The thumb of a prosthetic hand presses objects against the side of the index finger or against two fingertips. This pad is its contact face.

Datum: the pad's rear corner on its seat; x toward the thumb's end, y away from the object.
- Seat, on a printed nylon thumb tip: rises from y 0 to 4 mm over the first 17 mm, then by 7 mm in 17 until it runs out through the thumb's end at about x 30.7, y 9.6, with a gentle curve between. At the rear a nylon shoulder stands from the datum to the face, which it meets at about x 1.3, y −3.5.
- The pad completes the thumb's outline. Its face lies at y −3 at x 6, −2.6 at x 15 and −1.3 at x 23.5; the thumb is 20, 18.6 and 16.6 mm wide there, and ends in a dome at x 31.5.
- Driven force: 10.8 N, about double at the motor's limit.
- It has to hold keys and cards, feel smooth to a person's hand, and stay on for good.
- 200 a year, indoor use.

Keys and cards are thin and hard, so the contact face has to give way round them. The pad is silicone, pressed onto the primed nylon tip in a mould. The bond covers the whole seat, so no screw is needed.

The seat climbs away from the face, so the rubber thickens from about 4.4 mm near the tail to 8 mm toward the end. There it yields most, where the thumb meets a fingertip. The outside follows the thumb's own surface without a step. The tail ends almost square against the nylon shoulder, so it has no thin lip that would lift. In side view its corner on the seat has a 2 mm radius.

Eleven faint grooves cross the face, 0.7 mm wide at a 2 mm pitch. They are only 0.15 mm deep, because the thumb should feel smooth; the grip comes from the soft, thick rubber. They stop 2 mm short of the seat's edge, so the bonded rim stays whole.

The part in CadQuery (millimetres):

```python
"""Thumb pad, drawn in the thumb's frame: the datum, its rear corner before rounding, lies at x = 64, y = 44, and z = 0 is the middle of the thumb's width."""

import math
import cadquery as cq

RIB_PITCH = 2
RIB_GAP = 0.7
THUMB_ROWS = [  # back point, palm point, half width, fullness
    (36.2, 49.8, 52, 29.2, 10.5, 2.7), (42.9, 55.1, 58.7, 34.4, 10.7, 2.7), (49, 58.6, 61.8, 38, 10.8, 2.7), (57, 60, 65, 40.4, 10.5, 2.6),
    (68, 60.5, 70, 41, 10, 2.6), (79, 59.6, 79, 41.4, 9.3, 2.6), (87.5, 58, 87.5, 42.7, 8.3, 2.5)]
THUMB_DOME = 8
THUMB_PAD, THUMB_PAD_ROUNDS = [(66.2, 38), (64, 44), (81, 48), (98, 55), (98, 38)], (2, 40)  # its tail is round, and its edge sweeps up to the tip
THUMB_RIBS, THUMB_RIB_DEPTH, PAD_HEM = (70.5, 90.5), 0.15, 2


def smooth(rows, count):
    """Rows at even steps, on curves that pass through the given rows and never overshoot them."""
    steps = [max(abs(v - u) for u, v in zip(a[:5], b[:5])) for a, b in zip(rows, rows[1:])]
    rates = [[(v - u) / h for u, v in zip(a, b)] for a, b, h in zip(rows, rows[1:], steps)]
    slopes = [rates[0], *([2 * p * q / (p + q) if p * q > 0 else 0 for p, q in zip(a, b)] for a, b in zip(rates, rates[1:])), rates[-1]]
    starts, out = [sum(steps[:j]) for j in range(len(steps) + 1)], []
    for i in range(count):
        s = starts[-1] * i / (count - 1)
        k = max(j for j in range(len(steps)) if starts[j] <= s)
        t, h = (s - starts[k]) / steps[k], steps[k]
        out.append([(1 + 2 * t) * (1 - t) ** 2 * a + t * (1 - t) ** 2 * h * p + t * t * (3 - 2 * t) * b + t * t * (t - 1) * h * q
                    for a, b, p, q in zip(rows[k], rows[k + 1], slopes[k], slopes[k + 1])])
    return out


def oval(turn, fullness):
    """The point of a unit superellipse in that direction: fullness 2 is a circle, 6 nearly a square."""
    c, s = math.cos(turn), math.sin(turn)
    r = (abs(c) ** fullness + abs(s) ** fullness) ** (-1 / fullness)
    return r * c, r * s


def ring_through(points):
    return cq.Wire.assembleEdges([cq.Edge.makeSpline(points, periodic=True, parameters=list(range(len(points) + 1)))])


def oval_ring(row, around):
    """Points round a digit's section, from its back point, palm point, half width and fullness."""
    back, palm = cq.Vector(*row[0:2]), cq.Vector(*row[2:4])
    ring = [oval(math.tau * (around // 4 + j + 0.5) / around, row[5]) for j in range(around)]
    return [(back + palm) * 0.5 + (back - palm) * (0.5 * c) + cq.Vector(0, 0, row[4] * s) for c, s in ring]


def limb(rows, wall=0.0, dome=0.0, count=14):
    """A smooth digit through such rows; with wall, what lies that far inside it."""
    rows = list(rows)
    x0, y0, x1, y1, half, fullness = rows[-1]
    for f in (0.95, 0.85, 0.7, 0.5, 0.3, 0.12) if dome else ():
        ahead, mid = dome * math.sqrt(1 - f * f), (y0 + y1) / 2
        rows.append((x0 + ahead, mid + (y0 - mid) * f, x1 + ahead, mid + (y1 - mid) * f, half * f, fullness))
    rows, sections = smooth(rows, count), []
    for k, row in enumerate(rows):
        before, after = rows[max(k - 1, 0)], rows[min(k + 1, count - 1)]
        ends = [cq.Vector(*row[0:2]), cq.Vector(*row[2:4])]
        chord = (ends[1] - ends[0]).normalized()
        for i, inward in enumerate((chord, chord * -1)):
            run = (cq.Vector(*after[2 * i:2 * i + 2]) - cq.Vector(*before[2 * i:2 * i + 2])).normalized()
            ends[i] = ends[i] + inward * (wall / max(abs(run.cross(chord).z), 0.6))
        sections.append(ring_through(oval_ring((ends[0].x, ends[0].y, ends[1].x, ends[1].y, row[4] - wall, row[5]), 20)))
    return cq.Workplane(obj=cq.Solid.makeLoft(sections))


def block(xs, ys, zs):
    size = [abs(b - a) for a, b in (xs, ys, zs)]
    return cq.Workplane(origin=(min(xs), min(ys), min(zs))).box(*size, centered=False)


def tread(inner, first, last, ys):
    """The gaps between a pad's ribs."""
    count = int((last - first) / RIB_PITCH) + 1
    return [block((first + k * RIB_PITCH, first + k * RIB_PITCH + RIB_GAP), ys, (-12, 12)).cut(inner) for k in range(count)]


def thumb_body(wall=0.0):
    return limb(THUMB_ROWS, wall, THUMB_DOME, 24)


def thumb_pad_zone():
    zone = cq.Workplane(origin=(0, 0, -15)).polyline(THUMB_PAD).close().extrude(30)
    for corner, radius in zip(THUMB_PAD[1:], THUMB_PAD_ROUNDS):
        zone = zone.edges(cq.selectors.NearestToPointSelector((*corner, 0))).fillet(radius)
    return zone


def thumb_tread():
    zone = thumb_pad_zone().translate((0, -PAD_HEM, 0))
    return [gap.intersect(zone) for gap in tread(thumb_body(THUMB_RIB_DEPTH), *THUMB_RIBS, (30, 60))]


pad = thumb_body().intersect(thumb_pad_zone())
for gap in thumb_tread():
    pad = pad.cut(gap)

result = pad
```
